- Junction box on the back of a solar module; houses a bypass diode and one outgoing lead. Datum: its underside, centred on the ribbon opening.
- Two ribbon ends, 6 mm wide, rise 2 mm either side of the centre.
- Two terminal plates lie 7 mm up, from x = 5.5 to 30.5 mm on either side, y = ±14.5 mm. Each has 2.4 mm holes at x = 18, y = ±7. Live metal reaches 12 mm up and needs 3 mm of potting over it.
- The lead comes in from the +x side, 9.1 mm up, through an M12 × 1.5 gland that screws in 7 mm. Its core is welded to the plate at x = 26.5, with an electrode from below through an 8 mm passage.
- A lid's hooks, 7 mm wide at x = ±26, catch 8.3 mm below the rim, with barbs reaching in to y = ±18.16.
- Rim at most 24 mm up.
- 5.5 W of heat, −40 to +85 °C, flame-retardant, IP68. 2,000,000 a year.

Posts, catches and a gland seat in one piece mean injection moulding, here in flame-retardant polycarbonate with 1.8 mm walls and 1° of draft.

The box is 80 × 36 mm and 18 mm high. Potting can stand 3 mm over the live metal and still stay below the rim.

A 14 mm window in the floor lets the ribbons in, and an 8 mm one admits the electrode. Potting closes both.

Four posts carry the plates at 7 mm. Their 2 mm pins pass the holes and are heat-staked into 3.5 mm heads, so no screws are needed.

The gland needs more depth than a wall offers. A 16 mm boss stands out 6 mm and, with the wall, gives 7.8 mm for the 7 mm of thread. It takes one slide in the mould, and the thread is tapped afterwards.

The lid's catches stand 1 mm proud and end 8 mm below the rim. Like the walls, they narrow toward the floor, so the mould opens straight.

The part in build123d (millimetres):

```python
"""End box."""

from build123d import *

BOX_L = 80
BOX_W = 36
BOX_H = 18
BOX_R = 4
WALL = 1.8
DRAFT = 1
WINDOW_D = 14
ANVIL_D = 8
POST_Y, POST_D, PIN_D, HEAD_D, HEAD_H = 7, 3.6, 2, 3.5, 1
PLATE_X = 5.5
PLATE_L = 25
PLATE_T = 0.8
PLATE_Z = 7
CATCH_X = 26
CATCH_W = 9
CATCH_H = 8
CATCH_OUT = 1
CORE_D = 2.6
CORE_L = 8
BOSS_D = 16
BOSS_L = 6
POST_X, WELD_X, BOSS_X = PLATE_X + PLATE_L / 2, PLATE_X + PLATE_L - CORE_L / 2, BOX_L / 2 + BOSS_L
CABLE_Z = PLATE_Z + PLATE_T + CORE_D / 2
INLET_D = 12
INLET_L = 8
WASHER_T, WASHER_SQUEEZE = 1.2, 0.2
SHOULDER_X = BOSS_X + WASHER_T - WASHER_SQUEEZE
UP = (Align.CENTER, Align.CENTER, Align.MIN)
DOWN = (Align.CENTER, Align.CENTER, Align.MAX)
GLAND_SEAT = Pos(SHOULDER_X, 0, CABLE_Z) * Rot(0, 90, 0)


def box_form(inset):
    """The box's drafted outside, or with an inset of one wall its room."""
    with BuildPart() as form:
        with BuildSketch(Plane.XY.offset(BOX_H)):
            RectangleRounded(BOX_L - 2 * inset, BOX_W - 2 * inset, BOX_R - inset)
        extrude(amount=inset - BOX_H, taper=DRAFT)
        fillet(form.edges().group_by(Axis.Z)[0], 1.5 * WALL - inset)
    return form.part


def make_middle_box(staked=True):
    with BuildPart() as box:
        add(box_form(0))
        with BuildSketch(Plane.XY.offset(BOX_H)), GridLocations(2 * CATCH_X, 0, 2, 1):  # catches for the lid
            Rectangle(CATCH_W, BOX_W + 2 * CATCH_OUT)
        extrude(amount=-CATCH_H, taper=DRAFT)
        add(box_form(WALL), mode=Mode.SUBTRACT)
        Hole(WINDOW_D / 2)  # for the ribbon ends
        with BuildSketch(Plane.XY.offset(WALL)), GridLocations(2 * POST_X, 2 * POST_Y, 2, 2):
            Circle(POST_D / 2)
        extrude(amount=PLATE_Z - WALL, taper=DRAFT)
        with Locations((0, 0, PLATE_Z + PLATE_T)), GridLocations(2 * POST_X, 2 * POST_Y, 2, 2):
            Cylinder(PIN_D / 2, PLATE_T, align=DOWN)
            tip = HEAD_D if staked else PIN_D  # heat-staked over the terminal plates
            Cylinder(tip / 2, HEAD_H * (HEAD_D / tip) ** 2, align=UP)
    return box.part


staked = True
inlet = INLET_D

with BuildPart() as box:
    with BuildSketch(Plane.YZ.offset(BOSS_X)), Locations((0, CABLE_Z)):  # boss for the gland
        Circle(BOSS_D / 2)
    extrude(amount=-BOSS_L - WALL, taper=-DRAFT)
    add(box_form(WALL), mode=Mode.SUBTRACT)
    add(make_middle_box(staked))
    with Locations(GLAND_SEAT):
        Hole(inlet / 2, INLET_L + WALL)
    with Locations((WELD_X, 0)):  # lets the lower electrode under the plate when the lead is welded on
        Hole(ANVIL_D / 2)

result = box.part
```
